Customers plug their gripper in at the robot's wrist. We need a carrier there for one signal socket and two air elbows, all bulkhead types with M25 threads and 30 mm hexagons. The socket's hood is 84 × 52 mm.

Datum: the wrist pivot, x forward, z up. The carrier goes against a flat face of the wrist casting with two M8 threads at x 340, z 0 and x 372, z 125. The casting's horn covers the fittings' side of that face up to a front edge that runs from x 345, z −146 to x 482, z 390, and stands 58 mm proud. Fittings and spanners must clear it. Allow for a 200 N tug on a hose. Wet at times, handled by hand. 300 a year.

All three fittings need the same thing: a flat wall with round holes, forward of the horn. So this is one laser-cut plate, 5 mm S235, tumbled so that hands meet no sharp edge, then zinc plated.

It reaches forward to x 562. The socket sits at x 512, z 96, about 105 mm ahead of the horn's edge, which leaves room for its hood. The air elbows sit at x 522, 42 mm apart, which leaves 7 mm between the corners of their 30 mm hexagons. The fitting holes are 25.4 mm.

A 200 N tug acts about 170 mm from the screws. That is 34 N m on a section about 180 mm high, or some 45 MPa, so 5 mm is strong enough without a bend. The rear edge slants along the two M8 screws. Three 6.6 mm holes run down the front edge.

CAD program (build123d, mm):

```python
"""Tool plate, drawn flat: x runs forward and y up from the wrist pivot; z is its thickness, and its top face meets the casting and takes the fittings."""

import math
from typing import NamedTuple
from build123d import *

UP = (0, 0, 1)
FAR = (0, 1, 0)
FRONT = (1, 0, 0)
PITCH = {3: 0.5, 4: 0.7, 5: 0.8, 6: 1, 8: 1.25, 10: 1.5, 12: 1.75, 16: 2, 20: 2.5, 24: 3}
TAP_DRILL = {3: 2.5, 4: 3.3, 5: 4.2, 6: 5, 8: 6.8, 10: 8.5, 12: 10.2, 16: 14, 20: 17.5}


def facing(at, out):
    """The place at a point whose z axis points along out."""
    return Location(Plane(origin=at, x_dir=UP if out[0] and out[1] else FAR if out[0] else FRONT, z_dir=out))


def spot(place, *point):
    """Where a point of a placed piece lies."""
    return tuple(round(v, 4) for v in (place * Pos(*point)).position)


class Holes(NamedTuple):
    """Like holes from their mouths inward. seat: a spot face or counterbore (diameter, height) that stands on the mouth."""
    spots: tuple
    out: tuple
    d: float
    depth: float
    tapped: bool = False
    through: bool = False
    seat: tuple = ()
    pitch: float = 0
    reamed: bool = False
    point: float = 140

    @property
    def lead(self):
        return self.pitch or PITCH[self.d]

    @property
    def drill(self):
        return self.d if not self.tapped else self.d - self.pitch if self.pitch else TAP_DRILL[self.d]

    @property
    def drilled(self):
        return self.depth + (3 * self.lead if self.tapped and not self.through else 0)

    def places(self, lift=0):
        return [facing(at, self.out) * Pos(0, 0, lift) for at in self.spots]

    def mouths(self, lift=0):
        """Their own mouths, or those of their seats in a face that lies lift higher."""
        return Mouths(tuple(spot(place, 0, 0, 0) for place in self.places(lift)), self.out, self.seat[0] if lift else self.d)


class Mouths(NamedTuple):
    """The edges of like holes or counterbores that are countersunk to break them."""
    spots: tuple
    out: tuple
    d: float


def rounded(corners, flowing=False):
    """A flat face inside corners (u, v, radius); the sections of a loft take flowing curves in place of arcs."""
    if sum(a[0] * b[1] - a[1] * b[0] for a, b in zip(corners, [*corners[1:], corners[0]])) < 0:
        corners = corners[::-1]
    points, arcs = [Vector(u, v) for u, v, _ in corners], []
    for k, (p, (_, _, r)) in enumerate(zip(points, corners)):
        a, b = (points[k - 1] - p).normalized(), (points[(k + 1) % len(points)] - p).normalized()
        half = math.radians(a.get_angle(b)) / 2
        run = r / math.tan(half)
        middle = (p + a * 0.42 * run, p + b * 0.42 * run) if flowing else (p + (a + b).normalized() * (r / math.sin(half) - r),)
        arcs.append((p + a * run, *middle, p + b * run))
    curve = Edge.make_bezier if flowing else Edge.make_three_point_arc
    return Face(Wire([edge for arc, after in zip(arcs, [*arcs[1:], arcs[0]]) for edge in (curve(*arc), Edge.make_line(arc[-1], after[0]))]))


WRIST_INSIDE = 102
TOOL_PLATE_THREADS = Holes(((340, -WRIST_INSIDE, 0), (372, -WRIST_INSIDE, 125)), FAR, 8, 16, tapped=True)
TOOL_PLATE_T = 5
SOCKET_HOLE = 25.4
TOOL_PLATE_OUTLINE = [(322, -48, 6), (562, -48, 6), (562, 148, 6), (352, 148, 6)]
TOOL_PLATE_HOLES = [(551, z) for z in (-37, 50, 137)]  # along its front edge
TOOL_SOCKET_AT = (512, 96)
AIR_OUTLETS = [(522, 16), (522, -26)]


def flat_blank(outline, *holes, windows=()):
    """A sheet's outline less its windows and its (places, diameter) holes."""
    with BuildSketch() as blank:
        add(outline)
        for window in windows:
            add(window, mode=Mode.SUBTRACT)
        for places, d in holes:
            with Locations(*[p[:2] for p in places]):
                Circle(d / 2, mode=Mode.SUBTRACT)
    return blank.sketch


blank = flat_blank(rounded(TOOL_PLATE_OUTLINE), ([(x, z) for x, _, z in TOOL_PLATE_THREADS.spots], 9), ([TOOL_SOCKET_AT, *AIR_OUTLETS], SOCKET_HOLE), (TOOL_PLATE_HOLES, 6.6))
thickness = TOOL_PLATE_T

with BuildPart() as piece:
    extrude(blank, thickness, dir=UP)

result = piece.part
```
